A camera looks straight up at a mirror inside a clear tube. Your part holds the camera on the tube's axis and hides its body. Datum: the seat on the foot, z up.

- Foot: 99.8 mm spigot, 4 high; three M4 screws rise 8 mm above the seat on a 110 mm circle.
- Camera: 44 mm square, 70 long, front face at z = 120. The front has a centring boss 31.8 mm across and 4 high, and four M3 threads, 8 deep, on a 34 mm square. It goes in from below.
- Lens: 30 mm across, from z = 125 to 167. Fingers must reach its rings, the lower from z = 125 to 141.
- Tube: 127 mm outside, 3 mm wall; its bore can stray by 1.8 mm. Three shoulder screws with 8 mm of M4 thread centre it at z = 43, every 120 degrees.

The camera and lens weigh 0.26 kg. Dark blue, unpainted. Ten a year.

What matters is that the camera sits true to the outside, so the sleeve is turned from blue acetal rod, with the camera's seat and the outside cut in one set-up.

The outside is 119 mm, 2 mm under the tube's nominal bore, so a stray tube still slides over. The 100 mm bore fits the foot's spigot and leaves a 9.5 mm wall. That holds the full 8 mm of the radial M4 screws, and the three threads from below, 12 mm deep, with about 2.5 mm of material outside them.

A 6 mm roof crosses the bore with its underside at z = 120. The camera hangs under it, its boss centred in a 32 mm eye, by four M3 screws from above. M3 × 12 then gives 6 mm of thread.

Above the roof is a well 84 mm wide and 17 mm deep. It leaves 27 mm round the lens for fingers. The sleeve ends at z = 143, so the lens stands 24 mm clear of it.

The model, in OpenSCAD:

```openscad
// Camera sleeve. The camera's boss enters the eye in its roof, which is bored in line with the outside.

$fn = 96;
eps = 0.01;

// [thread, size]
PITCH = [[3, 0.5], [4, 0.7], [5, 0.8], [6, 1], [8, 1.25]];
CORE = [[3, 2.5], [4, 3.3], [5, 4.2], [6, 5], [8, 6.8]];
CLEAR = [[3, 3.4], [4, 4.5], [5, 5.5], [6, 6.6], [8, 9]];
LEAD_IN = 0.5;
HEAD_PCD = 110;
GLASS_D = 127;
GLASS_WALL = 3;
GLASS_PLAY = 2;
SLEEVE_D = GLASS_D - 2 * GLASS_WALL - GLASS_PLAY;
SLEEVE_BORE = 100;
SLEEVE_L = 143;
SLEEVE_THREAD = 12;
WELL_D = 84;  // fingers reach both rings of the lens in the well
WELL_DEEP = 17;
SLEEVE_ROOF = 6;
SLEEVE_EYE = 32;
GLASS_BOLT_H = 43;  // three screws above the foot
GLASS_BOLT_ANGLE = 0;
CAMERA_BOLTS = [34, 34];
SIDES = [1, -1];

bore = SLEEVE_BORE / 2;
floor_z = SLEEVE_L - WELL_DEEP;
roof = floor_z - SLEEVE_ROOF;

function drill_depth(d, thread) = thread + 3 * lookup(d, PITCH);

// A blind thread down from z = 0, with its deeper core hole and the drill's point.
module tapped_hole(d, thread) {
    r = lookup(d, CORE) / 2;
    deep = drill_depth(d, thread);
    rotate_extrude()
        polygon([
            [0, eps], [d / 2, eps], [d / 2, -thread],
            [r, -thread], [r, -deep], [0, -deep - 0.6 * r]
        ]);
}

// The turned sleeve, with a lead-in at the foot, the eye and the top.
module sleeve() {
    rotate_extrude($fn = 192)
        polygon([
            [bore + LEAD_IN, 0],
            [SLEEVE_D / 2, 0],
            [SLEEVE_D / 2, SLEEVE_L - LEAD_IN],
            [SLEEVE_D / 2 - LEAD_IN, SLEEVE_L],
            [WELL_D / 2 + LEAD_IN, SLEEVE_L],
            [WELL_D / 2, SLEEVE_L - LEAD_IN],
            [WELL_D / 2, floor_z],
            [SLEEVE_EYE / 2, floor_z],
            [SLEEVE_EYE / 2, roof + LEAD_IN],
            [SLEEVE_EYE / 2 + LEAD_IN, roof],
            [bore, roof],
            [bore, LEAD_IN]
        ]);
}

difference() {
    sleeve();

    // camera bolts, through the roof
    for (sx = SIDES, sy = SIDES)
        translate([sx * CAMERA_BOLTS[0] / 2, sy * CAMERA_BOLTS[1] / 2, roof - 1])
            cylinder(d = lookup(3, CLEAR), h = SLEEVE_ROOF + 2);

    // head bolts, up into the foot
    for (a = [90, 210, 330])
        rotate([0, 0, a])
            translate([HEAD_PCD / 2, 0, 0])
                rotate([180, 0, 0])
                    tapped_hole(4, SLEEVE_THREAD);

    // glass bolts, across the wall
    for (k = [0 : 2])
        rotate([0, 0, GLASS_BOLT_ANGLE + 120 * k])
            translate([SLEEVE_D / 2, 0, GLASS_BOLT_H])
                rotate([0, 90, 0])
                    cylinder(d = 4, h = SLEEVE_D / 2, center = true);  // M4
}
```
